Positions are in mm ahead of the front bearing's front face, toward the cutter.
- Job: clamp the inner rings of a router spindle's front bearings against the shaft's collar, at 18,000 rpm
- Shaft thread: M25 × 1.5
- Bearing at 0: the inner ring's face is flat from 26 to 31 mm diameter. The seal and outer ring around it stand still and must not be touched
- Bearing cap, standing still, fitted afterwards: 41 mm bore from 0 to 10, then a lip of 37 mm bore
- Dust cover: screwed on the same thread, its 36 mm hub jammed against this part at 9.5
- Wood dust and chips outside; narrow running gaps of 0.5 mm are to slow what gets past the cover
- Cutting force along the shaft: 300 N
- The collet ahead of it may run out by 0.01 mm at most, so the clamping must not bend the shaft
- Yearly need: 3,000

A clamping face that is out of square presses on one side of the bearing and bends the shaft. I therefore turn the thread and the clamping face in one chucking, from C45 steel.

The face is a step 30 mm across and 1 mm high. It bears on the inner ring alone and holds the wider part of the nut 1 mm clear of the seal and outer ring.

That wider part is 40 mm across, which leaves 0.5 mm in the cap's 41 mm bore. At 9.5 mm long, the nut also stands 0.5 mm behind the cap's lip. Dust that passes the cover has to turn through both gaps.

Spanner flats would open the outer gap. Instead, the front face has four holes for a pin spanner, 3 mm wide and 4 mm deep, on a 32 mm circle. They reach out to 35 mm, so the dust cover's 36 mm hub covers them.

CAD program (build123d, mm):

```python
"""Front locknut.

z runs from the nut's front face toward the bearing, which it meets at z = 9.5.
Names that end in _X are places along the spindle, counted rearward from the motor housing's front face.
"""

from math import cos, radians, sin
from build123d import *

EDGE = 0.5  # chamfer on turned edges
GAP = 0.5  # labyrinth gap
THREAD_D = 25
INNER_LAND = 30
FRONT_X = -27
CAP_X = -42
CAP_LIP_L = 5
LOCKNUT_D = 40
LOCKNUT_STEP = 1
PIN_D, PIN_DEPTH, PIN_CIRCLE, PINS = 3, 4, 32, 4  # for a pin spanner
LOCKNUT_X = CAP_X + CAP_LIP_L + GAP
LOCKNUT_L = FRONT_X - LOCKNUT_X


def half_section(outside, inside):
    """The face between two outlines, each from front to rear, to be revolved about z."""
    with BuildSketch(Plane.XZ) as section:
        Polygon(*[(d / 2, z) for d, z in outside + inside[::-1]], align=None)
    return section.sketch


def plain(d, start, end):
    return [(d, start), (d, end)]


def bevelled(d, start, end, front=EDGE, rear=EDGE):
    """A round with chamfered ends; negative chamfers open the mouths of a bore."""
    points = [(d - 2 * front, start), (d, start + abs(front)), (d, end - abs(rear)), (d - 2 * rear, end)]
    return list(dict.fromkeys(points))


def on_circle(d, count=4, start=45):
    return [(d / 2 * cos(a), d / 2 * sin(a)) for a in (radians(start + k * 360 / count) for k in range(count))]


def locknut_outside(d, land, length):
    """Its step bears on the inner ring alone."""
    return bevelled(d, 0, length - LOCKNUT_STEP) + plain(land, length - LOCKNUT_STEP, length)


outside = locknut_outside(LOCKNUT_D, INNER_LAND, LOCKNUT_L)

with BuildPart() as ring:
    revolve(half_section(outside, bevelled(THREAD_D, 0, outside[-1][1], -EDGE, -EDGE)), Axis.Z)
    with Locations(Rot(X=180)), Locations(on_circle(PIN_CIRCLE, PINS)):
        Hole(PIN_D / 2, PIN_DEPTH)

result = ring.part
```
